- The chamber of a small diaphragm vacuum pump, with half of its valve housing.
- Datum: centre of the face on the diaphragm's rim, z away from it; mm.
- Crankcase: 50 square, M3 screws at (±20,±20), locating seats 5.8 x 1.5 at all but (20,20).
- Diaphragm: free inside 21.5 radius; must not bend tighter than 8 radius.
- Its disc rises to z = 4.75, as a cone of 32° from 10.4 radius down to 13.
- On the far face: a 1 mm rubber sheet with two flaps of 2.5 radius, rooted at y = -6. The inlet flap at (7,0) opens into the head; the outlet flap at (-2.7,0) opens away from it.
- A cover clamps the sheet, with pegs 5.5 x 1.2 at the same three corners.
- 70% vacuum, warm, 53 strokes a second. Least dead volume.
- 1,000 a year.

The chamber copies the moving disc: a cone of 32°, 5.3 mm deep, which leaves 0.55 mm above the disc. An 8 mm radius at its mouth lets the diaphragm roll on.

The inlet flap needs room to open, but it must not cover its own way out. So its room is 1.5 mm deep, and the hole into the chamber lies 4.3 mm to one side. The flap then stops on solid wall. The outlet is a plain 3.1 mm hole under its flap.

These shapes, with pegs and seats, would take several milling set-ups, so I mould the head. PPS with 40% glass stays stiff when warm. Outside the chamber it is cored to a 2.8 mm floor and rim walls of about 2 mm, with pads at the screws, and the walls have 1° of draft.

Three hollow pegs round the screw holes fit the crankcase. The fourth corner has none, so inlet and outlet cannot be swapped.

The part in build123d (millimetres):

```python
"""Pump head. The diaphragm's rim bears on z = 0; the inlet lies toward +x."""

import math
from build123d import *

def corners(x, y):
    return [(u * x, v * y) for v in (-1, 1) for u in (-1, 1)]


CLEAR = {2.5: 2.9, 3: 3.4, 4: 4.5}
PUMP_SIZE = 50
FREE_R = 21.5
ROLL_R = 8
HEAD_SCREW, PEG_D, PEG_L, PEG_SEAT_D, PEG_SEAT = 20, 5.5, 1.2, 5.8, 1.5
HEAD_SCREWS = corners(HEAD_SCREW, HEAD_SCREW)
PEGS = HEAD_SCREWS[:3]  # the fourth corner has neither peg nor seat, so head and cover seat one way round only
HEAD_T, HEAD_WALL, HEAD_FLOOR, HEAD_R, HEAD_BLEND, DRAFT = 8.5, 2, 2.8, 4, 0.6, 1
CHAMBER_DEPTH, CHAMBER_SLOPE, PLATFORM_R, PLATFORM_FOOT_R, PAD_R = 5.3, 32, 15.5, 21, 4
CHAMBER_R = FREE_R - ROLL_R * math.tan(math.radians(CHAMBER_SLOPE / 2))
ROOF_R = CHAMBER_R - CHAMBER_DEPTH / math.tan(math.radians(CHAMBER_SLOPE))
PUMP_PORT = 7
PUMP_PORT_D = 3.1
FLAP_R = 2.5
FLAP_SLOT = 1.2
FLAP_ROOM = 1.5
EXIT_ASIDE, EXIT_ROOM, ROOM_BACK, ROOM_R = 4.3, 2.4, 6.7, 2  # the way out of a flap's room lies beside the flap, which stops on solid wall
INLET_FLAP, OUTLET_FLAP = PUMP_PORT, EXIT_ASIDE - PUMP_PORT
INLET_EXIT = (PUMP_PORT, EXIT_ASIDE)
UP = (Align.CENTER, Align.CENTER, Align.MIN)
DOWN = (Align.CENTER, Align.CENTER, Align.MAX)


def rounded(points, radius):
    """A polygon with all its corners rounded."""
    with BuildSketch() as sketch:
        Polygon(*points, align=None)
        fillet(sketch.vertices(), radius)
    return sketch.sketch


def turned(points):
    """The half section of a round piece, as (radius, height)."""
    with BuildSketch(Plane.XZ) as sketch:
        Polygon(*points, align=None)
    return sketch.sketch


def circles(builder, radius):
    return builder.edges().filter_by(GeomType.CIRCLE).filter_by(lambda e: abs(e.radius - radius) < 0.01)


def head_coring():
    """The hollow between the rim and the four screw pads."""
    wide, narrow = PUMP_SIZE - 2 * HEAD_WALL - 0.4, 2 * (HEAD_SCREW - PAD_R)
    with BuildSketch() as sketch:
        Rectangle(wide, narrow)
        Rectangle(narrow, wide)
        fillet(sketch.vertices().filter_by(lambda v: max(abs(v.X), abs(v.Y)) < HEAD_SCREW), PAD_R)
        fillet(sketch.vertices().filter_by(lambda v: max(abs(v.X), abs(v.Y)) > wide / 2 - 0.1), 1.5)
    return sketch.sketch


def edges_at(builder, z):
    return builder.edges().filter_by_position(Axis.Z, z - 0.01, z + 0.01)


def head_frame(height):
    """What head and cover share: floor, rim, screw pads, and the hollow pegs that locate them."""
    with BuildPart() as frame:
        with BuildSketch():
            RectangleRounded(PUMP_SIZE, PUMP_SIZE, HEAD_R)
        extrude(amount=height, taper=DRAFT)
        with BuildSketch(Plane.XY.offset(height)):
            add(head_coring())
        extrude(amount=HEAD_FLOOR - height, taper=DRAFT, mode=Mode.SUBTRACT)
        fillet(edges_at(frame, HEAD_FLOOR), HEAD_BLEND)
        with Locations(*PEGS):
            Cone(PEG_D / 2 - 0.15, PEG_D / 2, PEG_L, align=DOWN)
        with Locations(*HEAD_SCREWS):
            Hole(CLEAR[3] / 2)
    return frame.part


def flap_room(x, way_out):
    """The room into which the flap at x opens; it reaches on past the flap to its way out."""
    half = FLAP_R + FLAP_SLOT
    left, top = min(x - half, way_out[0] - EXIT_ROOM), max(half, way_out[1] + EXIT_ROOM)
    return rounded([(left, -ROOM_BACK), (x + half, -ROOM_BACK), (x + half, top), (left, top)], ROOM_R)


with BuildPart() as head:
    add(head_frame(HEAD_T))
    revolve(turned([(0, 0), (PLATFORM_FOOT_R, 0), (PLATFORM_FOOT_R, HEAD_FLOOR), (PLATFORM_R + 0.1, HEAD_T - HEAD_FLOOR), (PLATFORM_R, HEAD_T), (0, HEAD_T)]))
    Cone(CHAMBER_R, ROOF_R, CHAMBER_DEPTH, align=UP, mode=Mode.SUBTRACT)
    fillet(circles(head, CHAMBER_R), ROLL_R)
    with BuildSketch(Plane.XY.offset(HEAD_T)):
        add(flap_room(INLET_FLAP, INLET_EXIT))
    extrude(amount=-FLAP_ROOM, taper=DRAFT, mode=Mode.SUBTRACT)
    fillet(edges_at(head, HEAD_T - FLAP_ROOM) + edges_at(head, CHAMBER_DEPTH) + edges_at(head, HEAD_FLOOR).sort_by(SortBy.LENGTH)[-1:], HEAD_BLEND)
    with Locations(INLET_EXIT, (OUTLET_FLAP, 0)):
        Hole(PUMP_PORT_D / 2)
    with Locations(Plane.XY.offset(HEAD_T)), Locations(*PEGS):
        Hole(PEG_SEAT_D / 2, PEG_SEAT)

result = head.part
```
